An energy chain lies along the top of a gantry's bridge and rolls out and back as the carriage moves. It needs a bed that keeps it in line.

- Chain: 96 mm wide, 50 mm high, lying flat on its cheeks, with its crossbars 4 mm above the floor; its upper run returns well above.
- A motor on the carriage passes over the bed, 95.5 mm above the bridge top.
- The bed is 4,305 mm long in three equal lengths, end to end. This is the outer one, used at both ends.
- Bridge top: flat steel. The chain's centre line is 62 mm behind the front edge; cable clamps begin 90 mm behind that line.
- M6 threads lie on the centre line, 217.5, 717.5 and 1,217.5 mm from the length's right-hand end.
- The chain must not catch on anything in the bed.
- Cement dust and damp; 24 a year.

A folded channel gives floor and both guide walls in one piece, and galvanised sheet needs no paint. Each length is 4,305 / 3 = 1,435 mm.

Outside it is 116 mm wide in 2 mm sheet, so 112 mm inside. That leaves the chain 8 mm on each side: enough to run freely, too little to wander. The half width of 58 mm stays within the bridge's front edge. The walls are 85 mm high and stand 33 mm above the lying chain, so links that come down slightly off line are led in. The carriage's motor clears them by 10.5 mm.

Three plain 6.6 mm holes take M6 button-head screws (ISO 7380), without washers. Their heads are 3.3 mm high, so the chain's crossbars clear them by 0.7 mm. The bends have an inside radius equal to the sheet's thickness. The rims are broken after cutting, because cables and hands pass over them.

The part in build123d (millimetres):

```python
"""Tray. Runs along y from its right-hand end."""

from build123d import *

CLEAR = {4: 4.5, 5: 5.5, 6: 6.6, 8: 9, 10: 11, 12: 13.5, 16: 17.5, 20: 22}  # ISO 273, medium
TRAY_X = (-2275, 2030)
TRAY_W = 116
TRAY_H = 85
TRAY_T = 2
TRAY_PITCH = 500
TRAY_L = (TRAY_X[1] - TRAY_X[0]) / 3  # three lengths


def row(length, pitch):
    """As many places as fit into a length, about its middle."""
    count = round(length / pitch)
    return [(k - (count - 1) / 2) * pitch for k in range(count)]


def holes(points, d):
    """Round holes in the sketch that is being drawn."""
    with Locations(*points):
        Circle(d / 2, mode=Mode.SUBTRACT)


def fold(a, b, high, t):
    """Bends a flange up along the edge a to b of a sheet that lies to its left; the inside radius is t."""
    along = Vector(*b) - Vector(*a)
    with BuildSketch(Plane(a, x_dir=along.cross(Vector(0, 0, 1)), z_dir=-along), mode=Mode.PRIVATE) as section:
        with Locations((0, 2 * t)):
            Circle(2 * t)
            Circle(t, mode=Mode.SUBTRACT)
        Rectangle(2 * t, 2 * t, align=Align.MIN, mode=Mode.INTERSECT)
        with Locations((t, 2 * t)):
            Rectangle(t, high - 2 * t, align=Align.MIN)
    extrude(section.sketch, amount=along.length, dir=along.normalized())


TRAY_SCREWS = [(0, TRAY_L / 2 + y) for y in row(TRAY_L, TRAY_PITCH)]
length = TRAY_L
w = TRAY_W
h = TRAY_H
t = TRAY_T
screws = TRAY_SCREWS

flat = w / 2 - 2 * t
with BuildPart() as sheet:
    with BuildSketch():
        Rectangle(2 * flat, length, align=(Align.CENTER, Align.MIN))
        holes(screws, CLEAR[6])
    extrude(amount=t)
    fold((flat, 0), (flat, length), h, t)
    fold((-flat, length), (-flat, 0), h, t)

result = sheet.part
```
